Each side of the drone has a removable boom that carries two spray nozzles. You design its main member. All distances run outward from the axis of the 12 mm side rail it plugs into.

A socket with a 10.1 mm bore holds it from the rail's surface, at 6 mm, out to 24 mm. At 16 mm an M3 thumb screw comes in from the side; it must keep the boom from creeping out, even if the screw loosens a little. The nozzles clamp round it with 10.1 mm bores at 164.5 and 864.5 mm, and each clamp is 22 mm wide. A hanger at 577.5 mm, 16 mm wide, supports it up and down. Liquid runs in a separate hose.

The tip must take a 20 N knock up or down. Pesticide drips on it all day. Quantity: 400 a year.

The bores fix the outside at 10 mm, which leaves wall, material and length to choose. A 1 mm wall in 6061-T6 gives a section modulus of 58 mm³. The knock bends the tube most at the hanger's outer edge, 290 mm from the tip: 20 x 290 / 58 = 100 MPa, well under the yield of about 240 MPa.

It is drawn tube sawn to 870 mm. Starting at the rail's surface, it ends at 876 mm and so fills the outer nozzle's clamp completely.

The one machined feature is a 3.2 mm hole through one wall, 10 mm from the inner end. The thumb screw passes through it and clamps against the far wall from inside. While the screw stays in the hole, the boom can't slide out, even if the clamping force is lost. The hole is at the side, away from the highest stress in an up or down knock. The tube is left bare, so it must be rinsed after spraying.

The model, in FreeCAD:

```python
"""Boom tube, along x from its inner end, which lies 6 mm out from the side rail's axis."""

import FreeCAD as App
import Part
from FreeCAD import Vector

RAIL_D = 12
BOOM_D, BOOM_WALL, BOOM_L = 10, 1, 870
SOCKET_SCREW = 16
THUMB_HOLE = 3.2


def rod(d, start, way, length):
    """A cylinder from a point along a direction."""
    return Part.makeCylinder(d / 2, length, Vector(*start), Vector(*way))


# The hole starts 1 mm outside the tube
BOOM_HOLES = [(THUMB_HOLE, (SOCKET_SCREW - RAIL_D / 2, BOOM_D / 2 + 1, 0), (0, -1, 0), 5)]
d = BOOM_D
wall = BOOM_WALL
length = BOOM_L
holes = BOOM_HOLES

body = rod(d, (0, 0, 0), (1, 0, 0), length)
body = body.cut(rod(d - 2 * wall, (0, 0, 0), (1, 0, 0), length))
for hole in holes:
    body = body.cut(rod(*hole))

result = body
Part.show(result)
```
